Left half of the ski and leg of a 110 g toy skier. It carries a free wheel and holds the drive unit. Datum: x back from the ski's nose, y up from the floor, z left from the centre plane.

- Wheel: 30 mm across, 7 wide, bore 6.2, axis at (71.2, 15). The right half offers a 3.1 mm pin on that axis, ending at z 0.
- Right half: 2 mm pins from z 1.8 to 4.8 at (9, 10.1), (53, 6.8), (94, 6.8), (80.5, 41), (113, 10), (59.5, 36); its rim has a rebate.
- Drive unit: 23 mm wide, leaning 32.5° forward. Under it at (76.2, 45.9) is a T-lug: stem 5 × 6, 1.75 long; plate 7.6 × 9 × 1.5. The unit's front lies 17.2 ahead of the lug's middle, square to the underside, and meets it in an 11 mm radius.
- Hip cover: 3.8 mm socket at (57.1, 25.8), z 11.6 to 14.2.
- The figure rears on its tail by about 11° each stroke.
- Children close and open it by hand.
- Ski at most 135 mm long.
- 60,000 a year.

The shell is moulded in ABS, with 1.5 mm walls, and opens at the centre plane so that it draws straight off its core.

The ski is 120 mm long, with its sole 1.8 mm above the floor when level, so that the wheel carries it. At rest it tips 2.3° forward until the curve of its nose touches too. Both ends curve up 5 mm, which lets the tail rock instead of digging in. A 22 mm slot clears the wheel, whose chord at the inside of the sole is 19 mm.

A hollow 6 mm axle crosses the centre plane and takes the right half's pin, so it is held at both ends. Four ribs round its root give the hub a narrow face to run against.

Each pin socket is 2.3 mm wide with three V ribs that grip the pin 0.1 mm tight. Only the crests crush, at about 20 N a pin. All six at once would take 120 N, too much for a child, so the halves are pressed home pin by pin and pulled apart at the nose. They then hinge about the tail, from which the pins' distances add up to 311 mm: 20 × 311 / 115 = 54 N, within a child's two-handed pull. A 0.5 mm tongue lines up the seam.

A notch closes round the T-lug's stem, and a 3.6 mm hollow post enters the hip cover.

The part in build123d (millimetres):

```python
"""Base left."""

import functools
import math
from build123d import *

WALL = 1.5
DRAFT = 1.0
PIN_DRAFT = 0.6
CROWN = 3
SHUT_OFF = 3  # lean of the windows' edges, where cavity and core shut on each other
COVE = 0.6
LIP, LIP_HIGH, LIP_PLAY = 0.5, 0.8, 0.1  # tongue and rebate on the seams
SOCKET_D, SOCKET_BORE, SOCKET_SUNK, PIN_D, PIN_LONG = 4.1, 2.3, 1.8, 2.0, 3.0  # pins that hold the shells together
CRUSH_RIBS, CRUSH_LAND, PIN_GRIP = 3, 0.05, 0.1  # a pin touches only the crests of three V ribs in its socket, which crush: it goes in or out with about 20 N
SOCKET_CORE_D, SOCKET_TIE, POST_D = 1.5, (8, 1.2), 2.8
SKI_LONG, SKI_THICK, SKI_HALF, SKI_EDGE = 120, 10, 17.2, 2
SOLE, TIP_RISE, NOSE_RUN, TAIL_RUN = 1.8, 5, 23, 11.5
THIGH = [(63, 51, 0), (48, 33.2, 50), (36, 3.4, 8.5), (68, 19.8, 60), (89.8, 43.1, 9), (84.5, 56, 0)]
THIGH_HALF, THIGH_EDGE = 11, 2.5
BOOT = [(45.8, 7, 0), (98, 7, 0), (98, 23.8, 6.5), (68, 28.2, 0), (45.8, 21, 0)]
BOOT_HALF, BOOT_EDGE = 7.5, 1.2
CALF = [(66, 18, 0), (95, 18, 0), (86, 46, 0), (78, 42, 0), (66, 32, 0)]
CALF_HALF, CALF_EDGE = 5.6, 2.5
BASE_PINS = [(9, 10.1), (53, 6.8), (94, 6.8), (80.5, 41), (113, 10), (59.5, 36)]
BASE_TIES = (90, -90, -90, -90)  # the way in which a rib leaves each of the first sockets
CRADLE_GAP = 0.15
KNEE_POST_D, KNEE_POST_TOP = 3.6, 13.8
WHEEL_X = 71.2
WHEEL_D = 30
WHEEL_WIDE = 7
AXLE_D = 6
AXLE_BORE = 3.2
WHEEL_FLOAT = 0.15
WHEEL_SLOT = 22
AXLE_RIB = (11, 1.2)
WHEEL_AT, AXLE_ROOT, AXLE_SHOULDER = (WHEEL_X, WHEEL_D / 2), BOOT_HALF - WALL / 2, WHEEL_WIDE / 2 + WHEEL_FLOAT
SHOULDER, LEAN = (43.2, 88.3), 32.5
FRONT, BACK, TOP, BOTTOM = -12.2, 27.5, 16.5, -53.5
CASE_CORNER = 11
LUG_X = 5
LUG_STEM = (5, 3)
LUG_GAP = 1.75
LINK_BEND = -55.3
LINK_ANGLE = 12.5
LINK_LONG = 22.4
KNEE = (-LINK_LONG * math.cos(math.radians(LINK_ANGLE)), LINK_BEND - LINK_LONG * math.sin(math.radians(LINK_ANGLE)))


def polar(length, angle, start=(0, 0)):
    return start[0] + length * math.cos(math.radians(angle)), start[1] + length * math.sin(math.radians(angle))


IN_PROFILE = Pos(*SHOULDER) * Rot(0, 0, LEAN)  # the drive unit's frame in this part's: origin on the shoulder axis, x to the unit's back, y to its top


def outline(corners, inset=0):
    """A polygon with rounded corners, moved in by inset."""
    with BuildSketch() as sketch:
        points = [corner[:2] for corner in corners]
        clockwise = sum((b[0] - a[0]) * (b[1] + a[1]) for a, b in zip(points, points[1:] + points[:1])) > 0
        Polygon(*(points[::-1] if clockwise else points), align=None)
        for x, y, *radius in corners:
            if any(radius):
                fillet(sketch.vertices().sort_by_distance((x, y, 0))[0], *radius)
        if inset:
            offset(amount=-inset, kind=Kind.INTERSECTION)
    return sketch.sketch


def span(x0, x1, y0, y1, radius=0):
    return outline([(x0, y0, radius), (x1, y0, radius), (x1, y1, radius), (x0, y1, radius)])


def rectangle(at, size, radius=0):
    return span(at[0] - size[0] / 2, at[0] + size[0] / 2, at[1] - size[1] / 2, at[1] + size[1] / 2, radius)


def pad(sketch, z0, z1, edge=0, taper=DRAFT):
    """The sketch drawn from z0 to z1, narrowing by its draft, with the far edge rounded."""
    with BuildPart() as part:
        extrude(Pos(0, 0, z0) * sketch, abs(z1 - z0), dir=(0, 0, 1))
        if taper:
            draft(part.faces().sort_by(Axis.Z)[1:-1], Plane.XY.offset(z0), taper)
        if edge:
            fillet(part.faces().sort_by(Axis.Z)[-1].edges(), edge)
        if z1 < z0:
            mirror(about=Plane.XY.offset(z0), mode=Mode.REPLACE)
    return part.part


def turned(profile, at=(0, 0)):
    """Corners (radius, z, rounding) revolved about the upright through at."""
    with BuildPart() as part:
        revolve(Pos(*at) * (Plane.XZ * outline(profile)), Axis((*at, 0), (0, 0, 1)))
    return part.part


def stud(at, d, tip, root, taper=PIN_DRAFT, lead=0, edge=0, cove=0):
    """A round post or core pin, d across at its tip and wider toward its root. lead chamfers the tip; a negative one flares the root.
    edge rounds the tip, and cove blends the root into the wall that it stands on."""
    way, r = math.copysign(1, root - tip), d / 2
    wide = r + abs(root - tip) * math.tan(math.radians(taper))
    start = [(r - lead, tip), (r, tip + way * lead)] if lead > 0 else [(r, tip, edge)]
    end = [(wide, root + way * lead), (wide - lead, root)] if lead < 0 else [(wide, root, cove)]
    foot = [(wide + cove + 0.05, root), (wide, root + way * cove)] if cove else []
    return turned([(0, tip), *start, *end, *foot, (0, root + way * cove)], at)


def vee(at, angle, high=0.4):
    """The section of a crush rib: a right-angled V with its edge at a point, which opens toward angle."""
    return outline([at, *[polar(high * math.sqrt(2), angle + way * 45, at) for way in (1, -1)]])


def seam(form, side):
    """The tongue that stands out of a left shell's rim, or the rebate that takes it in the right shell."""
    play = LIP_PLAY if side == "right" else 0
    with BuildSketch() as band:
        add(footprint(form(WALL - LIP - play)))
        add(footprint(form(WALL + 3 * play)), mode=Mode.SUBTRACT)
    with BuildPart() as part:
        extrude(band.sketch, LIP_HIGH + 2 * play, dir=(0, 0, 1 if play else -1))
    return part.part


def footprint(solid):
    return [-face for face in solid.faces().filter_by(Plane.XY).filter_by_position(Axis.Z, -0.001, 0.001)]


def pin_posts(form, places, ties, side):
    """Sockets with their tie ribs in the left shell, or posts with pins in the right, grown from the inside of the form."""
    long, thick = SOCKET_TIE
    with BuildPart() as cores:
        add([stud(at, SOCKET_CORE_D, SKI_HALF, SOCKET_SUNK) for at in places])
        add(form(WALL), mode=Mode.INTERSECT)
    with BuildPart() as part:
        add([stud(at, SOCKET_D, SOCKET_SUNK, SKI_HALF) if side == "left" else stud(at, POST_D, -SOCKET_SUNK, SKI_HALF) for at in places])
        if side == "left":
            add([pad(Pos(*at) * Rot(0, 0, angle) * span(0, long, -thick / 2, thick / 2), SKI_HALF, SOCKET_SUNK + 1.5, taper=PIN_DRAFT) for at, angle in zip(places, ties)])
        add(form(WALL / 2), mode=Mode.INTERSECT)
        if side == "left":
            add(cores.part, mode=Mode.SUBTRACT)
        for at in places:
            if side == "left":
                with BuildSketch(Plane.XY.offset(SOCKET_SUNK)):
                    with Locations(at):
                        Circle(SOCKET_BORE / 2)
                    add([vee(polar((PIN_D - PIN_GRIP - CRUSH_LAND) / 2, angle, at), angle) for angle in range(0, 360, 360 // CRUSH_RIBS)], mode=Mode.SUBTRACT)
                    with Locations(at):
                        Circle((PIN_D - PIN_GRIP) / 2)
                extrude(amount=PIN_LONG + 0.2, mode=Mode.SUBTRACT)
                add(stud(at, PIN_D - 0.2, SOCKET_SUNK + 0.6, SOCKET_SUNK, 0, -0.45), mode=Mode.SUBTRACT)
            else:
                add([stud(at, POST_D, -SOCKET_SUNK, 0), stud(at, PIN_D, -SOCKET_SUNK - PIN_LONG, -SOCKET_SUNK, 0, 0.3)])
    return part.part


def ski_outline(inset):
    r, level = SKI_THICK / 2, SOLE + SKI_THICK / 2
    nose, tail = r + NOSE_RUN, SKI_LONG - r - TAIL_RUN
    with BuildSketch() as sketch:
        with BuildLine():
            TangentArc((nose, level), (r, level + TIP_RISE), tangent=(-1, 0))
            Line((nose, level), (tail, level))
            TangentArc((tail, level), (SKI_LONG - r, level + TIP_RISE), tangent=(1, 0))
            offset(amount=r - inset, side=Side.BOTH)
        make_face()
    face = sketch.face()
    return face if face.normal_at().Z > 0 else -face


def case_outline(inset, back=BACK + 8):
    return outline([(FRONT, BOTTOM, CASE_CORNER), (back, BOTTOM), (back, TOP), (FRONT, TOP, CASE_CORNER)], inset)


def rounding(edge, inset):
    return max(edge - inset, 0.5)


def lug_notch(y):
    """The notch in a shell's wall that closes round the stem of the drive unit's lug at y, in the unit's frame."""
    return pad(rectangle((LUG_X, y), (LUG_STEM[0] + 0.3, 2 * LUG_GAP + 2)), -LIP_HIGH - 0.1, LUG_STEM[1] + 0.1, taper=SHUT_OFF).moved(IN_PROFILE)


def wheel_slot():
    return pad(rectangle((WHEEL_X, SOLE + 1), (WHEEL_SLOT, 4)), -LIP_HIGH - 0.1, WHEEL_WIDE / 2 + 0.8, taper=SHUT_OFF)


@functools.cache
def base_form(inset=0):
    """Half of the ski, boot, calf and thigh, solid; with an inset, the room inside."""
    with BuildPart() as part:
        add(pad(outline(THIGH, inset), 0, THIGH_HALF - inset, rounding(THIGH_EDGE, inset), CROWN))
        add(pad(outline(CALF, inset), 0, CALF_HALF - inset, rounding(CALF_EDGE, inset)))
        cradle = case_outline(-CRADLE_GAP - inset - (THIGH_HALF + 1) * math.tan(math.radians(PIN_DRAFT)))
        add(pad(cradle, THIGH_HALF + 1, -1, taper=PIN_DRAFT).moved(IN_PROFILE), mode=Mode.SUBTRACT)
        if inset == WALL:
            under_module = (IN_PROFILE * Pos(LUG_X, BOTTOM, THIGH_HALF)).position
            fillet(part.faces().sort_by(Axis.Z)[-1].edges().sort_by_distance(under_module)[0], COVE)
        add(pad(outline(BOOT, inset), 0, BOOT_HALF - inset, rounding(BOOT_EDGE, inset)))
        add(pad(ski_outline(inset), 0, SKI_HALF - inset, rounding(SKI_EDGE, inset)))
    return part.part


@functools.cache
def base_body():
    knee = tuple((IN_PROFILE * Pos(*KNEE)).position)[:2]
    with BuildPart() as web:
        add(pad(span(WHEEL_X - SOCKET_TIE[1] / 2, WHEEL_X + SOCKET_TIE[1] / 2, SOLE, WHEEL_D / 2), SKI_HALF, AXLE_SHOULDER + 1, taper=PIN_DRAFT))
        add(base_form(WALL / 2), mode=Mode.INTERSECT)
    with BuildPart() as part:
        add(base_form())
        add(base_form(WALL), mode=Mode.SUBTRACT)
        # four ribs that the wheel's hub runs against, and a web from the axle down to the sole
        add(web.part)
        add([pad(Pos(*WHEEL_AT) * Rot(0, 0, angle) * rectangle((0, 0), AXLE_RIB), AXLE_ROOT, AXLE_SHOULDER, taper=PIN_DRAFT) for angle in (45, 135)])
        # the post for the hip cover's socket
        add(stud(knee, KNEE_POST_D, KNEE_POST_TOP, THIGH_HALF - 0.5, 0, 0.3))
        add(stud(knee, 1.6, THIGH_HALF, KNEE_POST_TOP), mode=Mode.SUBTRACT)
    return part.part


side = "left"

with BuildPart() as part:
    add(base_body())
    add(seam(base_form, side), mode=Mode.ADD if side == "left" else Mode.SUBTRACT)
    add([wheel_slot(), lug_notch(BOTTOM)], mode=Mode.SUBTRACT)
    add(pin_posts(base_form, BASE_PINS, BASE_TIES, side))
    # the wheel's axle is hollow, and a pin of the right shell carries its free end
    if side == "left":
        add(stud(WHEEL_AT, AXLE_D - 2 * AXLE_SHOULDER * math.tan(math.radians(PIN_DRAFT)), -AXLE_SHOULDER, AXLE_ROOT, lead=0.3))
        add(stud(WHEEL_AT, AXLE_BORE - 0.1, AXLE_ROOT - 1, -AXLE_SHOULDER, lead=-0.3), mode=Mode.SUBTRACT)
    else:
        add([stud(WHEEL_AT, AXLE_BORE + 1, AXLE_SHOULDER, AXLE_ROOT), stud(WHEEL_AT, AXLE_BORE - 0.1, 0, AXLE_SHOULDER, lead=0.3)])

result = part.part
```
